- 400 a year, two per vehicle, one before and one behind the front rocker of an automated vehicle. The rocker lets two castors follow the floor.
- Datum: pivot axis at mid-width; y across, z up.
- Between them the pair holds two 25 mm pins, at (0, 0) and (85, +15). An M5 screw 18 mm below each axis keeps the pin's head, at the front only.
- The chassis floor's top is at z -43. It is 12 mm thick, with slots of 40.5 x 15.5 mm at y ±65.
- A steel channel 120 mm wide, rising to z +25, is welded to the rear one's back.
- Castor openings in the floor begin at y ±151.
- Load: 8.4 kN down on the pivot in the worst stop, shared by the two. Two polyurethane springs of 4.8 kN/mm, at y ±120 and each squeezed 0.3 mm between floor and rocker, add 2.9 kN to it while the rocker is level. On an uneven floor one castor, at y ±235, may bear all; one spring alone then adds 8.4 × 235 / 120 = 16.5 kN.

Both positions use the same plate; the keeper-screw threads simply stay empty in the rear one. It is laser-cut from 15 mm S235, welded to the floor, and the pin holes of the pair are reamed in line after welding.

With one castor bearing all, half of 8.4 + 16.5 = 24.9 kN on a 25 mm pin gives 12450 / (25 × 15) = 33 MPa, so strength is no issue. The shape serves stiffness and welding. The foot is 290 mm long, ending just short of the castor openings, and two tabs set it square in the floor. The sides rise 30 mm, then slope in to a top edge 26 mm above the second pin's axis.

The outline is symmetrical although the second pin stands on one side only. The broad middle gives the channel a flat face to be welded to.

CAD program (CadQuery, mm):

```python
"""Cross cheek, drawn flat: x runs across the vehicle, y up from the ground, z through the thickness. The pivot axis is at (0, 80)."""

import cadquery as cq

FLOOR_Z = 37
FLOOR_T = 12
RIB_T = 15
TAB = 40
FORK_TABS = (-65, 65)
PIVOT_Z, PIN_D, KEEPER_R = 80, 25, 18  # PIVOT_Z is the pivot's height above the ground
CROSS_BUFFER = (85, 15)  # from the pivot
CHEEK_END = 145

CROSS_PINS = [(0, PIVOT_Z), (CROSS_BUFFER[0], PIVOT_Z + CROSS_BUFFER[1])]  # the pivot, and the pin in the buffer

y, z = CROSS_PINS[1]
half = [(CHEEK_END, FLOOR_Z), (CHEEK_END, FLOOR_Z + 30), (y + 24, z + 26)]
cheek = (
    cq.Workplane("XY", origin=(0, 0, -RIB_T / 2))
    .polyline(half + [(-u, v) for u, v in half[::-1]])
    .close()
    .extrude(RIB_T)
    .edges("|Z")
    .edges("not <Y")
    .fillet(15)
)

# Tabs that stand in the slots of the floor plate.
tabs = (
    cq.Workplane("XY", origin=(0, 0, -RIB_T / 2))
    .pushPoints([(x, FLOOR_Z - (FLOOR_T - 1) / 2) for x in FORK_TABS])
    .rect(TAB, FLOOR_T - 1)
    .extrude(RIB_T)
)

# A cheek takes the keeper screws too.
pin_holes = (
    cq.Workplane("XY", origin=(0, 0, -RIB_T))
    .pushPoints(CROSS_PINS)
    .circle(PIN_D / 2)
    .pushPoints([(u, v - KEEPER_R) for u, v in CROSS_PINS])
    .circle(5 / 2)
    .extrude(2 * RIB_T)
)

result = cheek.union(tabs).cut(pin_holes)
```
